- Carries a 200 W servo motor beside a robot's roll reducer and lets its toothed belt be tensioned.
- Datum: the motor's axis. Motor: 60 mm square, Ø50 spigot 3 mm high, four 4.5 mm holes on Ø70; 1.25 kg.
- The reducer's axis is 75 mm away. Four posts with M4 threads stand round it, at 63 and 87 mm from the datum and 37 mm to either side.
- The belt pulls along the line of the two axes: 67 N at peak torque. It needs about 4 mm of travel.
- A bundle of wrist cables runs along the reducer's axis, straight past the plate. It must be possible to take the motor out without unplugging them.
- The pulleys begin 5.3 mm from the motor's face.
- Inside a closed housing; 400 a year.

With 5.3 mm between motor and pulley, the plate must be thin yet hold threads. Steel of 4.76 mm does both: the motor's M4 screws get 1.2 diameters of thread. S235 is laser-cut and zinc-plated. The laser leaves the spigot hole 0.8 mm small, and it is milled to Ø50 so that the motor sits true.

The cables give the plate its shape. Beyond the motor it splits into two prongs, 23 mm wide with 44 mm between them and open at the end. Once the plate is drawn back, the bundle slips out between them.

Each prong has two slots over the posts, 4.8 mm wide with 4 mm of travel along the belt's pull. A washer under each screw bridges the slot. The plate is 129 mm long and 90 mm wide over the prongs, and narrows to 64 mm round the motor.

CAD program (CadQuery, mm):

```python
"""Roll motor plate."""

import cadquery as cq

PLATE = 4.76

# AC servo motor
SERVO_FRAME = 60
SERVO_SPIGOT = 50
SERVO_CIRCLE = 70
SERVO_SCREW = 4

BELT_PITCH = 3
BELT_TEETH = 110
ROLL_TEETH = 60
ROLL_BELT = BELT_PITCH * (BELT_TEETH - ROLL_TEETH) / 2  # between the shafts
BELT_SLOT = 4  # travel of a motor plate
SLOT_WIDTH = 4.8
ROLL_POSTS = (74, 24)


def roll_plate_blank():
    """A fork: the wrist cables pass between its prongs."""
    side, end, half, gap = ROLL_POSTS[0] / 2 + 8, ROLL_BELT + ROLL_POSTS[1] / 2 + 10, SERVO_FRAME / 2 + 2, 22
    right = [(-half, -half, 5), (half, -half, 8), (end - 46, -side, 8), (end, -side, 5), (end, -gap, 4), (ROLL_BELT - gap, -gap, 16)]
    corners = right + [(x, -y, r) for x, y, r in right[::-1]]

    blank = cq.Workplane("XY").polyline([(x, y) for x, y, r in corners]).close().extrude(PLATE)
    for x, y, r in corners:
        blank = blank.edges("|Z").edges(cq.selectors.NearestToPointSelector((x, y, PLATE / 2))).fillet(r)
    return blank


result = (
    roll_plate_blank()
    # motor spigot and screws
    .faces(">Z").workplane(origin=(0, 0, PLATE))
    .hole(SERVO_SPIGOT)
    .faces(">Z").workplane(origin=(0, 0, PLATE))
    .polarArray(SERVO_CIRCLE / 2, 45, 360, 4)
    .hole(SERVO_SCREW)
    # slots for the posts
    .faces(">Z").workplane(origin=(ROLL_BELT, 0, PLATE))
    .rarray(ROLL_POSTS[1], ROLL_POSTS[0], 2, 2)
    .slot2D(BELT_SLOT + SLOT_WIDTH, SLOT_WIDTH)
    .cutThruAll()
)
```
